- Two of these carry a rubber roller and press it against a driven one, so that a slitter can pull film without slip. They swing by 8° to open.
- Datum: the axis of a 40 shaft that turns both levers. Its key is 12 wide, 20 long and stands 3 out of the shaft. It points 105° away from the line to the roller, on the side away from the driven roller.
- Roller axle: 132 from the datum. Its flat end, 40 across with an M12 thread, lies against the lever's inner face.
- Any play between shaft and lever makes the roller press unevenly.
- A fixed guard passes 3 from the lever's inner face, and another part of it 75 above the roller's axis.
- Load on each: 280 N m from the shaft, which is 2.1 kN at the roller.
- 60 a year.

The key decides the steel. 280 N m at a radius of 20 is 14 kN, and it bears on 20 × 3 mm: 233 N/mm². S235 of this thickness yields at about 225, S355 at about 345.

The lever is laser cut from 20 mm plate, then bored, broached and tapped. That thickness gives the key its full length. Its flat faces are alike, so one part fits both ends of the shaft.

The hub has a radius of 38 round the 40 bore. Opposite the keyway an M8 set screw presses on the shaft and takes out the play in the bore. Its grip of some 6.5 kN at a radius of 20 holds only about 130 N m, so it can't stop the lever from turning by the key's side play. The keyway is therefore broached to 12 P9, and the key is fitted to it without side play. Across the bore, less keyway and screw hole, 280 N m give about 27 N/mm².

Toward the roller the lever narrows to a radius of 28, which stays 47 under the guard. The hole there is 13.5 for an M12 screw, so the roller can be set parallel before it is tightened.

The model, in OpenSCAD:

```openscad
// Nip lever.

$fn = 96;

CLEAR_12 = 13.5;  // ISO 273
KEY = [12, 8, 5];  // DIN 6885, shaft 40: wide, high, deep in the shaft
KEY_ROOF = 0.3;  // play over a key
ROLLER_D = 120;
AXLE_D = 40;
PULL_ROLLER = [1240, 942];
NIP_ROLLER = [PULL_ROLLER[0] + ROLLER_D, PULL_ROLLER[1]];
NIP_PIVOT = [NIP_ROLLER[0], 810];
NIP_CRANK = -15;
SWING_ARM_T = 20;
NIP_TIP = NIP_ROLLER - NIP_PIVOT;
eps = 0.01;

// Circles [x, y, r] joined in turn by their tangents.
module lever_shape(eyes) {
    for (i = [0 : len(eyes) - 2])
        hull()
            for (eye = [eyes[i], eyes[i + 1]])
                translate([eye[0], eye[1]])
                    circle(r = eye[2]);
}

module drill(d, h, at = [0, 0]) {
    translate([at[0], at[1], -eps])
        cylinder(d = d, h = h + 2 * eps);
}

module keyed_bore(d, h, turn = 0) {
    wide = KEY[0];
    high = KEY[1];
    deep = KEY[2];
    drill(d, h);
    rotate([0, 0, turn])
        translate([0, -wide / 2, -eps])
            cube([d / 2 + high - deep + KEY_ROOF, wide, h + 2 * eps]);
}

// Keyed hub 40, with a set screw opposite the key.
module arm_hub(key) {
    keyed_bore(AXLE_D, SWING_ARM_T, key);
    translate([0, 0, SWING_ARM_T / 2])
        rotate([0, 0, key + 180])
            rotate([0, 90, 0])
                cylinder(d = 8, h = 45);
}

difference() {
    linear_extrude(SWING_ARM_T)
        lever_shape([[0, 0, 38], [NIP_TIP[0], NIP_TIP[1], 28]]);
    arm_hub(NIP_CRANK);
    drill(CLEAR_12, SWING_ARM_T, NIP_TIP);
}
```
